The wheel side of a small car gearbox needs a half shell, 22.5 mm high and 9.5 deep from the seam, that guides the output shaft: 5.4 mm acetal at 200 rpm, also borne 4 mm inboard, with a 7 mm collar ending 8.05 out and a 65 mm wheel pressing 1.8 N at 25.5 out, driven at 0.03 N m through 25° teeth 9 mm from the axle and 6.6 out. From the axle at the seam, x toward the motor, it also meets a fixed 2 mm pin at 11.25 ending 10.4 out; 1.5 mm pegs, 3 long, at (-8.5, ±8.5) and (24.2, ±9.2); 2 mm tapping screws reaching 6.3 in at (22.9, ±5); M3 screws at (20.6, ±8.75); a motor 20 across and 15 over flats from 26.2, whose 6.15 mm nose reaches in to 24.6 and 6.1 mm pinion to 16.7; and a strap window catching at 31.9. The wheel's hub starts 11 out and its rim 12.5 out, pull-off takes 50 N, gears reach 9.4 mm from the axle and 7.9 from the pin, and 40,000 are made a year.

Here the shell is also the bearing. Greased acetal runs well enough in ABS at this load, so the half is one ABS moulding without a bush. A 0.8 mm ring round the 5.6 mm bore lengthens the 1.3 mm wall to 2.1 mm. After the lead-in 1.8 mm bears. The wheel's load puts 4 N on it, and the tooth force and the tyre's traction at 0.03 N m raise that to as much as 7.4 N, or about 0.8 MPa. The ring stays 0.7 mm clear of the wheel's hub. When the wheel is pulled off, the shaft's collar bears on the wall round the bore: 50 N on 8.3 mm² is 6 MPa.

The fixed pin ends beyond the 9.5 mm face, so a 2 mm high pip covers it with 1.1 mm of plastic.

The peg holes at the axle's end are 1.47 mm with three crush ribs, and grip, so the seam stays shut under the pull. The pair near the motor are 1.6 mm and only locate. Screw pilots are 1.6 mm wide and 8 deep. Two ribs in the neck bear on the motor's flat, and a hooked lug holds the strap.

The part in build123d (millimetres):

```python
"""Outer case."""

import functools
from math import radians, tan
from build123d import *

CORE_DRAFT = 0.6
RUN_PLAY = 0.2
MERGE = 0.5  # how far a feature reaches into the wall that it stands on
MODULE = 0.5
LAST_ANGLE = 25  # the last stage has stout teeth: about 20 MPa at the root with the wheel stalled
LAST_PINION = dict(teeth=9, shift=0.3, addendum=0.85, dedendum=1.4, angle=LAST_ANGLE)  # its roots clear the wheel's tips by 0.15
OUTPUT = dict(teeth=36, shift=-0.3, addendum=1.1, angle=LAST_ANGLE)  # long teeth, which stay in mesh when the bearings' play opens
LAY_X = MODULE * (LAST_PINION["teeth"] + OUTPUT["teeth"]) / 2
PIN_D = 2
PIN_L = 17.8
LAY_PIN_Z = -7.4
SHAFT_D = 5.4
LEAD_IN = 0.3
CASE_H, CASE_W, CASE_END, CASE_CORNER_R, CASE_EDGE_R = 22.5, 19, 25.8, 5, 0.6  # TT motor envelope
CASE_WALL = 1.3
ROOM_Z = CASE_W / 2 - CASE_WALL
ROOM_CORNER, ROOM_END, ROOM_R, ROOM_FLOOR_R = 4.4, 24.6, 0.8, 0.4
ROOM_THROAT = ((18, 7.6), (21.3, 3.2))  # the room narrows between the screw bosses
NECK_END, NECK_R, NECK_W, MOTOR_PLAY = 37.3, 11.1, 17.2, 0.1
CRADLE_RIB_Y, CRADLE_RIB_W, CRADLE_RAMP = 5, 1, 1.5  # two ribs in each half hold the motor's flats without play
MOUNT_X = 20.6
MOUNT_PITCH = 17.5
CASE_MOUNT_D = 3.1
CASE_SCREWS = [(22.9, side * 5) for side in (-1, 1)]
CASE_PILOT_D = 1.6
CASE_PILOT_L = 8
TIGHT_PEGS, LOOSE_PEGS = [[(x, side * y) for side in (-1, 1)] for x, y in ((-8.5, 8.5), (24.2, 9.2))]
PEG_D, PEG_L, PEG_PLAY, FLOOR_GAP = 1.5, 3, 0.1, 0.4
PEG_GRIP = 0.03  # the pegs at the axle's end are pressed in, and keep the seam shut when a wheel is pulled off
PEG_RIBS, PEG_RIB_R, PEG_CRUSH = 3, 0.2, 0.16  # crush ribs in their holes keep the grip when peg and hole come out loose
PIN_SEAT_PLAY = 0.04
PIP_D, PIP_TOP_D, PIP_H, BEARING_D, BEARING_H = 4, 3.8, 2, 7.6, 0.8
LUG_X, LUG_L, LUG_W, LUG_H, LUG_RAMP, HOOK_L, HOOK_T = 31.9, 2.7, 5, 2, 1.2, 0.8, 1
HOOK_WINDOW_X, HOOK_WINDOW_L, HOOK_WINDOW_W, SHUT_OFF = LUG_X - 0.55, 1.4, 5.8, 4  # the window through which the hook is moulded
MOTOR_X = 26.2
MOTOR_D = 20
MOTOR_FLATS = 15
NOSE_D = 6.15


def grid(xs, ys):
    return [(x, y) for x in xs for y in ys]


PITCH = 2.54


def row(count, pitch=PITCH):
    return [(k - (count - 1) / 2) * pitch for k in range(count)]


UP = (Align.CENTER, Align.CENTER, Align.MIN)


def flatted(diameter, flats):
    """A circle with two flats, square to y."""
    with BuildSketch(mode=Mode.PRIVATE) as outline:
        Circle(diameter / 2)
        Rectangle(2 * diameter, flats, mode=Mode.INTERSECT)
    return outline.sketch


def both_sides(points):
    """An outline from its upper half, given from left to right."""
    return [*[(x, -y) for x, y in points], *points[::-1]]


def core_pin(tip_d, length):
    """A drafted hole that narrows along +z."""
    with BuildPart(mode=Mode.PRIVATE) as pin:
        Cone(tip_d / 2 + length * tan(radians(CORE_DRAFT)), tip_d / 2, length, align=UP)
    return pin.part


def mouth(diameter):
    """The lead-in of a hole that runs along +z."""
    with BuildPart(mode=Mode.PRIVATE) as cone:
        Cone(diameter / 2 + LEAD_IN, diameter / 2 - LEAD_IN, 2 * LEAD_IN, align=UP)
    return cone.part


def gear_room():
    inside = CASE_H / 2 - CASE_WALL
    (throat_x, _), (_, throat_y) = ROOM_THROAT
    with BuildPart(mode=Mode.PRIVATE) as room:
        with BuildSketch() as plan:
            Polygon(*both_sides([(-inside, ROOM_CORNER), (-ROOM_CORNER, inside), (throat_x, inside), *ROOM_THROAT, (ROOM_END, throat_y)]), align=None)
            fillet(plan.vertices().filter_by(lambda corner: corner.X < ROOM_END), ROOM_R)
        extrude(amount=ROOM_Z)
        draft(room.faces().filter_by(lambda face: abs(face.normal_at().Z) < 0.1), Plane.XY, CORE_DRAFT)
        fillet(room.edges().group_by(Axis.Z)[-1], ROOM_FLOOR_R)
    return room.part


def neck_solid(diameter, flats, start, end, end_draft=CORE_DRAFT):
    """Half a flatted cylinder along x, whose ends lean in from the parting."""
    with BuildPart(mode=Mode.PRIVATE) as neck:
        with BuildSketch(Plane.YZ.offset(start)):
            add(flatted(diameter, flats))
        extrude(amount=end - start)
        with BuildSketch(Plane.XZ):
            Polygon((start, 0), (end, 0), (end - flats * tan(radians(end_draft)), flats), (start + flats * tan(radians(CORE_DRAFT)), flats), align=None)
        extrude(amount=diameter, both=True, mode=Mode.INTERSECT)
    return neck.part


def motor_room():
    """The motor's cradle, and the seat of its nose in the bulkhead."""
    with BuildPart(mode=Mode.PRIVATE) as room:
        add(neck_solid(MOTOR_D + 2 * MOTOR_PLAY, MOTOR_FLATS + 2 * MOTOR_PLAY, MOTOR_X, NECK_END + 2 * MERGE, SHUT_OFF))
        add(neck_solid(NOSE_D + MOTOR_PLAY, MOTOR_FLATS, ROOM_END - MERGE, MOTOR_X + MERGE))
    return room.part


def hook_window():
    """The room through the neck's wall and under the hook."""
    floor, top = MOTOR_FLATS / 2, NECK_W / 2 + LUG_H - HOOK_T
    with BuildPart(mode=Mode.PRIVATE) as window:
        with BuildSketch(Plane.XY.offset(floor)):
            with Locations((HOOK_WINDOW_X, 0)):
                Rectangle(HOOK_WINDOW_L, HOOK_WINDOW_W)
        extrude(amount=top - floor, taper=SHUT_OFF)
    return window.part


@functools.cache
def case_shell():
    """What both halves share. The parting lies at z = 0."""
    neck_top, lug_top = NECK_W / 2, NECK_W / 2 + LUG_H
    floor, rib_start, rib_end = MOTOR_FLATS / 2 + MOTOR_PLAY, MOTOR_X + MERGE, NECK_END - MERGE
    with BuildPart() as shell:
        with BuildSketch() as plan:
            Polygon(*both_sides([(-CASE_H / 2, CASE_H / 2), (CASE_END, CASE_H / 2)]), align=None)
            fillet(plan.vertices().group_by(Axis.X)[0], CASE_CORNER_R)
        extrude(amount=CASE_W / 2, taper=CORE_DRAFT)
        fillet(shell.edges().group_by(Axis.Z)[-1], CASE_EDGE_R)
        add(neck_solid(2 * NECK_R, NECK_W, ROOM_END, NECK_END))
        with BuildSketch(Plane.XZ):
            Polygon((LUG_X, neck_top), (LUG_X + LUG_L, neck_top), (LUG_X + LUG_L - LUG_RAMP, lug_top), (LUG_X - HOOK_L, lug_top),
                    (LUG_X - HOOK_L, lug_top - HOOK_T), (LUG_X - 0.1, lug_top - HOOK_T), align=None)
        extrude(amount=LUG_W / 2, both=True)
        add(hook_window(), mode=Mode.SUBTRACT)
        add(gear_room(), mode=Mode.SUBTRACT)
        add(motor_room(), mode=Mode.SUBTRACT)
        for y in row(2, 2 * CRADLE_RIB_Y):
            with BuildSketch(Plane.XZ.offset(y)):
                Polygon((rib_start, floor), (rib_start + CRADLE_RAMP, MOTOR_FLATS / 2), (rib_end - CRADLE_RAMP, MOTOR_FLATS / 2), (rib_end, floor), align=None)
            extrude(amount=CRADLE_RIB_W / 2, both=True)
        with Locations(*grid([MOUNT_X], row(2, MOUNT_PITCH))):
            add(core_pin(CASE_MOUNT_D, CASE_W / 2), mode=Mode.SUBTRACT)
    return shell.part


with BuildPart() as case:
    add(case_shell())
    with Locations((0, 0, CASE_W / 2)):
        Cylinder(BEARING_D / 2, BEARING_H, align=UP)
    with Locations((LAY_X, 0, CASE_W / 2)):
        Cone(PIP_D / 2, PIP_TOP_D / 2, PIP_H, align=UP)
    Hole((SHAFT_D + RUN_PLAY) / 2)
    with Locations((0, 0, ROOM_Z)):
        add(mouth(SHAFT_D + RUN_PLAY), mode=Mode.SUBTRACT)
    with Locations((LAY_X, 0, ROOM_Z)):
        Cylinder((PIN_D + PIN_SEAT_PLAY) / 2, LAY_PIN_Z + PIN_L - ROOM_Z, align=UP, mode=Mode.SUBTRACT)
        add(mouth(PIN_D + PIN_SEAT_PLAY), mode=Mode.SUBTRACT)
    with Locations(*CASE_SCREWS):
        Cylinder(CASE_PILOT_D / 2, CASE_PILOT_L, align=UP, mode=Mode.SUBTRACT)
        add(mouth(CASE_PILOT_D), mode=Mode.SUBTRACT)
    with Locations(*LOOSE_PEGS):
        Cylinder((PEG_D + PEG_PLAY) / 2, PEG_L + FLOOR_GAP, align=UP, mode=Mode.SUBTRACT)
    with Locations(*TIGHT_PEGS):
        Cylinder((PEG_D - PEG_GRIP) / 2, PEG_L + FLOOR_GAP, align=UP, mode=Mode.SUBTRACT)
        with PolarLocations((PEG_D - PEG_CRUSH) / 2 + PEG_RIB_R, PEG_RIBS):
            Cylinder(PEG_RIB_R, PEG_L + FLOOR_GAP, align=UP)
        add(mouth(PEG_D), mode=Mode.SUBTRACT)

result = case.part
```
